A plain bearing for the thin end of the winding shaft in a strapping tool. One sits in the frame wall and one in the hand lever.

- Shaft: 19.9 mm, hardened and ground; it turns slowly, a part turn at a time.
- Housings: aluminium, 23.0 mm bore, 4.7 to 4.8 mm deep, under a spot face 27.5 mm wide.
- In the lever, a turning wheel passes 1.3 mm above the spot face.
- In the wall, the lever's side lies 2.1 mm above the spot face, and a wave washer (20.3 x 28 mm, 0.9 mm high in use, 40 N) works in that gap.
- Radial load up to 3.4 kN.
- Dust and damp, with a drop of oil now and then.
- Two per tool, 8,000 a year.

Slow turning under high load with little oil suits phosphor bronze, which also spares the ground shaft. The bush is turned and bored from tube in one chucking, so bore and seat run true.

Its outside is 23.06 mm, a 0.06 mm press fit in the aluminium. Pressing closes the 20 mm bore by about 0.04 mm, which leaves some 0.06 mm of running play. A short taper at the front starts it straight.

The flange is 1.2 mm thick. That clears the wheel by 0.1 mm in the lever and leaves the wave washer its 0.9 mm in the wall. At 27 mm across it fits the spot face and gives the washer a bronze face to rub on. The whole bush is 6 mm long, so 3.4 kN presses with 3,400 / (20 x 6) = 28 MPa.

The part in CadQuery (millimetres):

```python
"""Small bush. Its axis is y; the flange's outer face lies at y = 0, and the spot face of the housing at y = -1.2."""

import cadquery as cq

PRESS = 0.06
TAIL_D = 20
BUSH_WALL, BUSH_L, FLANGE_OUT, FLANGE_T = 1.5, 6, 2, 1.2


def bush_rows(inside):
    seat, flange = inside + 2 * BUSH_WALL + PRESS, inside + 2 * (BUSH_WALL + FLANGE_OUT)
    return [(seat - 0.6, -BUSH_L), (seat, 0.6 - BUSH_L), (seat, -FLANGE_T), (flange, -FLANGE_T), (flange, -0.3), (flange - 0.6, 0)]


inside = TAIL_D
rows = bush_rows(inside)

result = (
    cq.Workplane("XY")
    .polyline([(d / 2, y) for d, y in [(inside, rows[0][1]), *rows, (inside, rows[-1][1])]])
    .close()
    .revolve(360, (0, 0, 0), (0, 1, 0))
)
```
